Two lid hooks in a benchtop centrifuge are driven by eccentrics, and a fixed rod across the machine must keep them upright while they slide and tilt on it. From the centreline, the rod spans two 2 mm steel cheeks with inner faces at ±130 mm and 6.2 mm holes, and passes through 6.25 mm wide slots in the 4 mm thick hooks at ±115 mm; it is pushed in endways from the right after the hooks are in place, must not wander out, and on the left ends inside a 16 mm notch in a gearmotor's flange. One hook may take the lock motor's whole 1.5 N m and push sideways, 24 mm above the shaft, with 1.5 / 0.024 = 62 N, spilled water or ethanol can drip onto the rod through slots in the deck above, and 2,000 are made a year.

Drips from the deck reach this rod, and the hooks would rub any plating off, so it is bright 303 stainless bar. It is 5.95 mm across, which leaves 0.3 mm of play in the hooks' slots.

The hooks push 16 mm inside the cheeks' middles. The bending moment is 62 x 16 = 990 N mm, and the stress 32 x 990 / (π x 5.95³) = 48 MPa, so this thin rod is enough.

It goes in endways from the right, so its left end can have no head or shoulder. A head on the right could stay outside the cheek, but it would take thicker bar or a forming step. Instead, a groove near each end, 5 mm across and 0.75 mm wide, takes an E-clip. The grooves begin 0.5 mm outside the cheeks, which leaves room to press the clips on. An 11 mm clip also fits in the gearmotor's notch. The rod is 271.5 mm long, with 0.5 mm chamfers that lead it through the holes.

The model, in CadQuery:

```python
"""Guide rod."""

import cadquery as cq

SHEET = 2
GUIDE_D = 6
CHEEK_X = 130


def clip_rod(d, span, groove, width):
    """A rod with a groove for an E-clip outside each end of span."""
    r, end = d / 2 - 0.025, span / 2 + width + 2.5
    half = [
        (r, span / 2),
        (groove / 2, span / 2),
        (groove / 2, span / 2 + width),
        (r, span / 2 + width),
        (r, end - 0.5),
        (r - 0.5, end),
        (0, end),
    ]
    return (
        cq.Workplane("XZ")
        .polyline(half + [(u, -v) for u, v in reversed(half)])
        .close()
        .revolve(360, (0, 0, 0), (0, 1, 0))
    )


GUIDE_ROD = (GUIDE_D, 2 * (CHEEK_X + SHEET + 0.5), 5, 0.75)

result = clip_rod(*GUIDE_ROD)
```
